Sheets of this shape, stacked 60 mm high, form the twelve-tooth magnetic core round a ten-pole rotor of 82 mm diameter, with a running gap of about 0.6 mm. An aluminium housing bored 120.0 mm is shrunk over the stack at 180 °C and must still hold 14.3 N m at 110 °C, when it has grown 0.12 mm off the steel; a moulded ring at each end locates by twelve tapered pegs, 2.58 mm at the root, 56.3 mm from the axis on the tooth centre lines (15° and every 30°), and the ring may shrink by 0.3 mm in radius. Each tooth takes 76 turns of 0.75 mm wire laid by a needle from the bore, the presses blank nothing under 0.5 mm, and 3.6 million sheets are needed yearly.

I take 0.5 mm electrical steel, the thinnest that the presses allow, in strip coated with bonding varnish; 120 sheets make the stack. A progressive die suits 3.6 million a year.

The outside is 120.2 mm. Of that 0.2 mm interference about 0.08 mm is left at 110 °C, so the core needs no pin or notch. The bore is 83.2 mm, which gives the 0.6 mm gap.

Teeth are 10.5 mm wide with parallel flanks. A tooth's flux splits both ways into the yoke, which is 4.7 mm thick behind the middle of a slot: a little under half a tooth, so the yoke runs slightly denser. Slot mouths are 3 mm, four wire diameters, for the needle.

The peg holes are radial slots, 2.5 x 3.3 mm. Their flanks grip the pegs and centre the end ring, while the length leaves 0.36 mm each way for its shrinkage.

The model, in CadQuery:

```python
"""Stator lamination."""

from math import cos, radians, sin, tan
import cadquery as cq

STATOR_SEAT = 120
SHEET = 0.5
SLOTS, STATOR_BORE, SHRINK_FIT = 12, 83.2, 0.2
TOOTH_W, TIP_AT, TIP_SLOPE, YOKE_AT, SLOT_MOUTH, SLOT_R = 10.5, 43.2, 18, 53.5, 3, 0.5
PEG_AT, PEG_SLOT_W, PEG_PLAY = 56.3, 2.5, 0.4


def slope(angle):
    return tan(radians(angle))


def turned(x, y, angle):
    a = radians(angle)
    return x * cos(a) - y * sin(a), x * sin(a) + y * cos(a)


TOOTH_ANGLES = [360 / SLOTS * (k + 0.5) for k in range(SLOTS)]


def slot_side(inset, edge):
    """Tip, flank and yoke of the tooth at -y of a slot that lies along x, set in from the steel; tip and yoke end at edge from the slot's middle."""
    half, flank = 180 / SLOTS, TOOTH_W / 2 + inset
    tip = turned(TIP_AT + inset * slope(45 - TIP_SLOPE / 2), flank, -half)
    yoke = turned(YOKE_AT - inset, flank, -half)
    return [
        (tip[0] + (edge + tip[1]) * slope(TIP_SLOPE - half), -edge),
        tip,
        yoke,
        (yoke[0] - (edge + yoke[1]) * slope(half), -edge),
    ]


def slot_corners():
    """A whole slot, with its mouth toward the bore."""
    mouth = slot_side(0, SLOT_MOUTH / 2)[0]
    side = [(STATOR_BORE / 2 - 3, mouth[1]), mouth, *slot_side(0, 0)[1:]]
    return side + [(x, -y) for x, y in side[-2::-1]]


def slot_section():
    corners = slot_corners()
    return cq.Sketch().polygon(corners + corners[:1]).vertices().fillet(SLOT_R)


slot = cq.Workplane("XY").placeSketch(slot_section()).extrude(SHEET).val()

lamination = (
    cq.Workplane("XY")
    .circle((STATOR_SEAT + SHRINK_FIT) / 2)
    .circle(STATOR_BORE / 2)
    .extrude(SHEET)
    .polarArray(0, 0, 360, SLOTS)
    .cutEach(lambda loc: slot.moved(loc))
    # radial slots grip the end rings' pegs by their flanks, and leave room for the rings' shrinkage
    .polarArray(PEG_AT, TOOTH_ANGLES[0], 360, SLOTS)
    .slot2D(2 * PEG_PLAY + PEG_SLOT_W, PEG_SLOT_W)
    .cutBlind(SHEET)
)

result = lamination
```
